The lid of a robot vacuum's dust box. It holds the filter, and users open it over a bin with one hand. Datum: robot's centre on the floor, x rearward, y sideways, z up, mm.

- Box rim: z = 42, from x = 18 (136 wide) to x = 106 (150 wide), rear corners of 46 radius, with a cord seal that pushes back. Below z = 38 the box's front slopes back under the rim, to x = 38 at z = 13.
- Hinge: 2 mm pins along y at x = 15.6, z = 42, free between y = ±55 and ±61. The lid must swing right over, out of the way of falling dirt.
- Filter cassette: 60.6 x 107.6 x 12, with 1° of draft, top at z = 63, lifted out by hand by two tabs, 1.6 thick, which reach out to y = ±61 between x = 43.5 and 66.5; air passes upward through it.
- Behind the lid, the tank offers a fixed lip: underside z = 60, edge at x = 114.3, 31.8 wide.
- Robot's roof above: z = 65. A foam gasket under it, from x = 28 to 86 and y = -50 to 50, hangs down to z = 62 and seals on the cassette.
- Suction: 3,500 Pa. Opened daily, rinsed often.
- 100,000 a year.

The lid is a shallow ABS hood, 21 mm high, because the filter needs depth. A well of 61 x 108 mm takes the cassette flush with the top. Its floor is a grid of three by four openings with 2 mm bars, which carries the cassette and lets the air up. Recesses at the sides let fingers reach the cassette.

The catch is moulded on, so there is nothing to assemble. A shelf 7 mm long, which thins from 1.35 to 1 mm, carries an upright tab, and a barb on the tab reaches 0.6 mm under the tank's lip. Freeing it takes a swing of 0.6 / 6.85, about 5°. If the shelf does all the bending, it acts like a 1 mm strip 4.5 mm long, and its strain is 1 x 0.088 / (2 x 4.5) = 1.0 %. Two ribs stop the tab at about 10°, or 1.9 %, to save it from a rough thumb. The tab's top is at 64.4 mm, just under the robot's roof.

The barb's top falls 0.4 mm toward its tip, because the shelf curls upward as it bends, about a point some 3 mm ahead of the tab, and lifts the tip by 4.9 x 0.088 = 0.43 mm. With the lid pressed down, a level top would have only 0.25 mm of room under the lip, and would bind; the sloped one has 0.65 mm at its tip. When the hand lets go, the seal lifts the lid until the slope meets the lip's edge, 0.25 + 0.4 x 0.3 / 0.9 = 0.38 mm up. The tab's top is then at 64.8 mm, still clear of the roof.

The hinge bores are 2.2 mm, free on the pins, and the lid opens to about 224°. Slides form the bores and the catch's underside.

The model, in CadQuery:

```python
"""Dust lid. It swings right over, until its top edge lies on the box's sloping face."""

import math
import cadquery as cq

WALL = 2
DRAFT, DEEP_DRAFT = 1, 0.6
FILLET = WALL / 2
PLAY = 0.2  # between moulded pieces that move
PIN_BORE = 2.2
TANK_TOP = 63
BOX_X = (18, 106)
BOX_Y = (68, 75)
BOX_ROUND = 46
BOX_SEAM = 42
BOX_RIM = 2.4
HINGE_X = 15.6
KNUCKLE_D = 4.4
KNUCKLES = (50, 55, 61, 66)
FILTER_X, FILTER_Y, FILTER_Z, GRID_X, GRID_Y, GRID = (26, 87), 54, 51, (32, 82), 46, (3, 4)
GRIP_X = (42, 68)
FINGER_Y = 67.5
CATCH_X, CATCH_Y, CATCH_Z, CATCH_T, CATCH_LIP, CATCH_BEND = 113, 14, 52, 1, 60, 9
CATCH_SHELF, CATCH_TOP, CATCH_PULL = 11.5, 64.4, 116


def rect(x0, x1, y0, y1, z, r):
    """A rounded rectangle at height z, ready to extrude."""
    sketch = cq.Sketch().rect(x1 - x0, y1 - y0).vertices().fillet(r)
    return cq.Workplane("XY", origin=((x0 + x1) / 2, (y0 + y1) / 2, z)).placeSketch(sketch)


def box_plan(by=0):
    """The box's outline at the seam, ready to extrude."""
    (x0, x1), (y0, y1) = BOX_X, BOX_Y
    corners = [(x0, -y0, BOX_SEAM), (x1, -y1, BOX_SEAM), (x1, y1, BOX_SEAM), (x0, y0, BOX_SEAM)]
    plan = cq.Wire.makePolygon(corners, close=True)
    plan = plan.fillet2D(4, [v for v in plan.Vertices() if v.X < x0 + 0.01])
    plan = plan.fillet2D(BOX_ROUND, [v for v in plan.Vertices() if v.X > x1 - 0.01])
    if by:
        plan = plan.offset2D(by, "intersection")[0]
    return cq.Workplane("XY", origin=(0, 0, BOX_SEAM)).newObject([plan]).toPending()


def filter_plan(z, by=0):
    return rect(FILTER_X[0] - by, FILTER_X[1] + by, -FILTER_Y - by, FILTER_Y + by, z, 4 + by)


def catch_tab():
    """Once a hand has pressed the lid onto its seal, the barb catches 0.4 under the edge of the tank's lip; a finger presses the lip above it forward, and lifts by it."""
    x, z, back, lip = CATCH_X, CATCH_Z, CATCH_X + CATCH_T, CATCH_LIP - 0.25
    barb = [(back, lip - 2.8), (back + 0.9, lip - 0.7), (back + 0.9, lip - 0.4), (back, lip)]  # its top slopes, because the bending shelf lifts its tip
    pull = [(back, CATCH_TOP - 1.4), (CATCH_PULL, CATCH_TOP - 1.3), (CATCH_PULL, CATCH_TOP), (x - 0.07, CATCH_TOP)]
    return (
        cq.Workplane("XZ", origin=(0, CATCH_Y, 0))
        .polyline([(x - PLAY, z), (back, z), *barb, *pull])
        .close()
        .extrude(2 * CATCH_Y)
        .edges("|Y").edges(">X").edges("<Z").fillet(0.4)
        .edges("|Y").edges(">Z").fillet(0.7)
    )


def catch_stops():
    """The tab's ends meet these two ribs before it is bent too far."""
    stop = CATCH_X - (TANK_TOP - 1 - CATCH_Z - CATCH_T) * math.tan(math.radians(CATCH_BEND)) - PLAY
    x0, y0, y1 = BOX_X[1] - 1.5, CATCH_SHELF + 1.1, CATCH_Y + 0.3
    return (
        cq.Workplane("XY", origin=((x0 + stop) / 2, 0, CATCH_Z))
        .rarray(1, y0 + y1, 1, 2)
        .rect(stop - x0, y1 - y0)
        .extrude(TANK_TOP - 1 - CATCH_Z, taper=DEEP_DRAFT)
    )


under, r = TANK_TOP - WALL, KNUCKLE_D / 2

lid = box_plan().extrude(TANK_TOP - BOX_SEAM, taper=DRAFT)
lid = lid.faces(">Z").edges().chamfer(1)  # leads in under the roof gasket
cavity = box_plan(-BOX_RIM).extrude(under - BOX_SEAM, taper=DRAFT).faces(">Z").edges().fillet(FILLET)
lid = lid.cut(cavity)

# the filter's well, with finger recesses and stiffening ribs
lid = lid.union(filter_plan(under, 1.6).extrude(FILTER_Z - 1.6 - under, taper=DRAFT))
well_root = cq.selectors.BoxSelector(
    (FILTER_X[0] - 2, -FILTER_Y - 2, under - 0.1),
    (FILTER_X[1] + 2, FILTER_Y + 2, under + 0.1),
    boundingbox=True,
)
lid = lid.edges(well_root).fillet(FILLET)

grip_end = 69  # within the thickness of the side wall
grips = (
    cq.Workplane("XY", origin=(sum(GRIP_X) / 2, 0, under))
    .rarray(1, FILTER_Y + grip_end, 1, 2)
    .rect(GRIP_X[1] - GRIP_X[0] + 3.2, grip_end - FILTER_Y)
    .extrude(TANK_TOP - 5.6 - under, taper=DRAFT)
)
ribs = (
    cq.Workplane("XY", origin=((BOX_X[0] + FILTER_X[0]) / 2, 0, under))
    .rarray(1, 18, 1, 5)
    .rect(FILTER_X[0] - BOX_X[0] - 2, 1.5)
    .extrude(FILTER_Z + 2 - under, taper=DRAFT)
)
lid = lid.union(grips).union(ribs)

well = filter_plan(TANK_TOP).extrude(FILTER_Z - TANK_TOP, taper=DRAFT).faces("<Z").edges().fillet(0.8)
lid = lid.cut(well)
finger = rect(*GRIP_X, FILTER_Y - 1, FINGER_Y, TANK_TOP, 1).extrude(-4, taper=DRAFT)
lid = lid.cut(finger).cut(finger.mirror("XZ"))

# the openings between the bars over the filter
bar = 2
w, h = (GRID_X[1] - GRID_X[0] + bar) / GRID[0], (2 * GRID_Y + bar) / GRID[1]
openings = (
    cq.Workplane("XY", origin=(sum(GRID_X) / 2, 0, FILTER_Z))
    .rarray(w, h, *GRID)
    .rect(w - bar, h - bar)
    .extrude(-1.6, taper=DRAFT)
)
lid = lid.cut(openings)

# the catch: shelf and tab bend together
shelf = (
    cq.Workplane("XZ", origin=(0, CATCH_SHELF, 0))
    .polyline([
        (BOX_X[1] - 1, CATCH_Z + CATCH_T + 0.4),
        (BOX_X[1] - 1, CATCH_Z),
        (CATCH_X + 0.1, CATCH_Z),
        (CATCH_X + 0.1, CATCH_Z + CATCH_T),
    ])
    .close()
    .extrude(2 * CATCH_SHELF)
)
lid = lid.union(shelf).union(catch_tab()).union(catch_stops())

# the hinge knuckles, bored for the pins
knuckle = (
    cq.Workplane("XZ", origin=(0, KNUCKLES[2] - 0.3, 0))
    .moveTo(HINGE_X + r, BOX_SEAM)
    .lineTo(BOX_X[0] + 1, BOX_SEAM)
    .lineTo(BOX_X[0] + 1, BOX_SEAM + r)
    .lineTo(HINGE_X, BOX_SEAM + r)
    .threePointArc((HINGE_X - r * math.sqrt(0.5), BOX_SEAM - r * math.sqrt(0.5)), (HINGE_X + r, BOX_SEAM))
    .close()
    .moveTo(HINGE_X, BOX_SEAM)
    .circle(PIN_BORE / 2)
    .extrude(KNUCKLES[2] - KNUCKLES[1] - 0.6)
)
lid = lid.union(knuckle).union(knuckle.mirror("XZ"))

result = lid
```
